Cable terminal for one 200 A line of a meter socket, 240,000 a year. An electrician lays the cable in from the front, closes the terminal with a cap and tightens a 16 mm screw in the cap to 28 N m.

- **Cable:** 6 AWG to 350 kcmil, 17.3 mm over the strands; leave 21 clear under the cap for the insulation.
- **Cap:** 38 long, slides in endways. Neck 21 wide; tongues at its bottom 25 wide over all, 4 high at the neck and 4.7 at their tips.
- **Contact:** lies on top of the terminal, held by an M6 screw from below, 49 from the cable's axis. Two pegs, 3 across and 0.7 high, stand 8 either side of the screw. The pegs' line is turned 45° to the cable, one way or the other, depending on the position.
- **Support:** a plastic seat under the contact, reaching 30 from the screw towards the cable, between ribs 38.5 apart. Below it are 56 mm of free height.

Keep aluminium under 2.3 A/mm².

Channel, grooves and foot all run in one direction, so the lug is a slice of 6061-T6 extrusion, sawn 38 mm long, drilled and tinned.

Tightening gives 28 / (0.2 x 0.016) = 8.8 kN between floor and cap. The 36 mm wide body leaves walls of 8.5 beside the 19 mm channel, over a 7 mm floor. The grooves follow the cap's hooked tongues with 0.3 play, so under load the cap ties the two lips together and they can't spread.

The foot is 6 thick and as wide as the lug is long: 200 / (38 x 6) = 0.9 A/mm². It leaves the body 28 mm up, so the body hangs beside the seat and saves height. Its 38 mm sit between the ribs, which take the tightening torque.

Two pairs of peg holes, one for each way of turning, let a single part serve all four positions. The lower corners are chamfered by 8 mm.

CAD program (CadQuery, mm):

```python
"""Lug."""

from math import cos, radians, sin
import cadquery as cq

PEG_Y = 8
BOLT_HOLE = 6.4
LUG_W, LUG_H, LUG_L, LUG_FLOOR, LUG_CHAMFER, CHANNEL, CHANNEL_R = 36, 37, 38, 7, 8, 19, 2.5
CAP_Z, CAP_T, CAP_NECK, CAP_TONGUE, TONGUE_T, HOOK, SLIDE_PLAY = 28, 16, 21, 25, 4, 0.7, 0.3
FOOT_T, FOOT_Z, FOOT_BACK, LUG_OUT, LUG_ANGLE, PEG_HOLE = 6, 28, 9, 49, 45, 3.2


def polar(start, length, angle):
    return start[0] + length * cos(radians(angle)), start[1] + length * sin(radians(angle))


def both_sides(half):
    return [(-x, y) for x, y in reversed(half)] + half


def cap_section(play=0):
    """The tongues hook up under the lug's lips, so the screw can't spread its walls."""
    neck, tongue = CAP_NECK / 2 + play, CAP_TONGUE / 2 + play
    hook = TONGUE_T + HOOK * (tongue - CAP_NECK / 2) / (CAP_TONGUE / 2 - CAP_NECK / 2)
    root = TONGUE_T + HOOK * play / (CAP_TONGUE / 2 - CAP_NECK / 2)
    return both_sides([(tongue, -play), (tongue, hook), (neck, root), (neck, CAP_T)])


PEG_HOLES = [polar((-LUG_OUT, 0), way * PEG_Y, s * (90 - LUG_ANGLE)) for s in (-1, 1) for way in (-1, 1)]      # a pair for each hand

channel = (
    cq.Workplane("XZ", origin=(0, 0, LUG_FLOOR + LUG_H))
    .rect(CHANNEL, 2 * LUG_H)
    .extrude(LUG_L / 2, both=True)
    .edges("|Y")
    .fillet(CHANNEL_R)
)
cap_slot = (
    cq.Workplane("XZ", origin=(0, 0, CAP_Z))
    .polyline(cap_section(SLIDE_PLAY))
    .close()
    .extrude(LUG_L / 2, both=True)
)
foot = (
    cq.Workplane("XY")
    .box(LUG_OUT + FOOT_BACK - LUG_W / 2, LUG_L, FOOT_T, centered=(False, True, False))
    .translate((-LUG_OUT - FOOT_BACK, 0, FOOT_Z))
)
bolt_hole = cq.Workplane("XY").center(-LUG_OUT, 0).circle(BOLT_HOLE / 2).extrude(LUG_H)
peg_holes = cq.Workplane("XY").pushPoints(PEG_HOLES).circle(PEG_HOLE / 2).extrude(LUG_H)

lug = (
    cq.Workplane("XY")
    .box(LUG_W, LUG_L, LUG_H, centered=(True, True, False))
    .edges("|Y and <Z")
    .chamfer(LUG_CHAMFER)
    .cut(channel)
    .cut(cap_slot)
    .union(foot)
    .cut(bolt_hole)
    .cut(peg_holes)
)

result = lug
```
